- Two of these hold a half mirror at 45 degrees in the lamp chamber of a camera head, one on each side wall.
- Datum: chamber floor on the optical axis.
- Chamber: 47 mm wide, 27 mm high. Its side walls are straight to 13.8 mm beyond the axis on the side away from the lamp, where the corners begin to round.
- Mirror: glass, 46 x 35 x 1 mm, 4 g. Its lower, coated face must cross the axis 13.5 mm above the floor and rise toward the lamp.
- A light window in the floor, 40 mm wide, must stay open.
- A diffuser plate stands upright on the lamp's side and needs a stop 15 mm from the axis.
- Stray light must not reach the camera.
- Indoors; the head starts and stops all day.
- 600 a year.

With only 4 g of glass to carry, the angle matters and strength does not. Each wedge is a 2 mm plate of black acrylic, laser-cut and glued to its wall. The mirror is glued to both slopes in turn, for at 45 degrees loose glass would slide down. The cut itself sets the 45 degrees, and black soaks up stray light.

The slope runs from 1 mm above the floor, 12.5 mm beyond the axis, up to 26 mm at 12.5 mm toward the lamp. It crosses the axis at 13.5 mm, as asked. Its length is 25 x √2 = 35.4 mm, so it bears the mirror's whole 35 mm.

The far end stops 1.3 mm before the chamber's rounded corner, so the plate lies flat on the wall. The upright back at 15 mm is the diffuser's stop.

At 2 mm thick the wedge's inner face is 21.5 mm from the axis, 1.5 mm outside the window. The shape is the same from both sides, so one part serves left and right.

The model, in build123d:

```python
"""Mirror wedge. One on either wall; the half mirror lies on their slopes, and the diffuser against their backs.

z = 0 is 3 mm below the chamber's floor; y = 0 is on the optical axis, with the lamp toward -y; x = 0 is the middle of the plate's thickness.
"""

import math
from build123d import *

DIFFUSER_T = 2
COAX_H = 30
COAX_FLOOR = 3
MIRROR_ANGLE = 45
COAX_STEP = -15


def both(size, about=0):
    return about - size / 2, about + size / 2


def outline(*points):
    """A polygon; a third number rounds that corner."""
    with BuildSketch() as shape:
        flat = [p[:2] for p in points]
        turn = sum(a[0] * b[1] - a[1] * b[0] for a, b in zip(flat, flat[1:] + flat[:1]))
        Polygon(*(flat if turn > 0 else flat[::-1]), align=None)
        for x, y, *r in points:
            if r and r[0]:
                fillet(shape.vertices().sort_by_distance((x, y, 0))[0], r[0])
    return shape.sketch


def prism(sketch, axis, span, mode=Mode.ADD):
    """A sketch, drawn in the other two of x, y and z, extruded along the axis."""
    plane = {"x": Plane.YZ.offset(min(span)), "y": Plane.XZ.offset(-max(span)), "z": Plane.XY.offset(min(span))}[axis]
    return extrude(plane * sketch, amount=abs(span[1] - span[0]), dir=plane.z_dir, mode=mode)


middle, reach = (COAX_H + COAX_FLOOR) / 2, 12.5
rise = reach * math.tan(math.radians(MIRROR_ANGLE))
with BuildPart() as wedge:
    prism(outline((COAX_STEP, COAX_FLOOR), (reach, COAX_FLOOR), (reach, middle - rise), (-reach, middle + rise), (COAX_STEP, middle + rise)), "x", both(DIFFUSER_T))

result = wedge.part
```
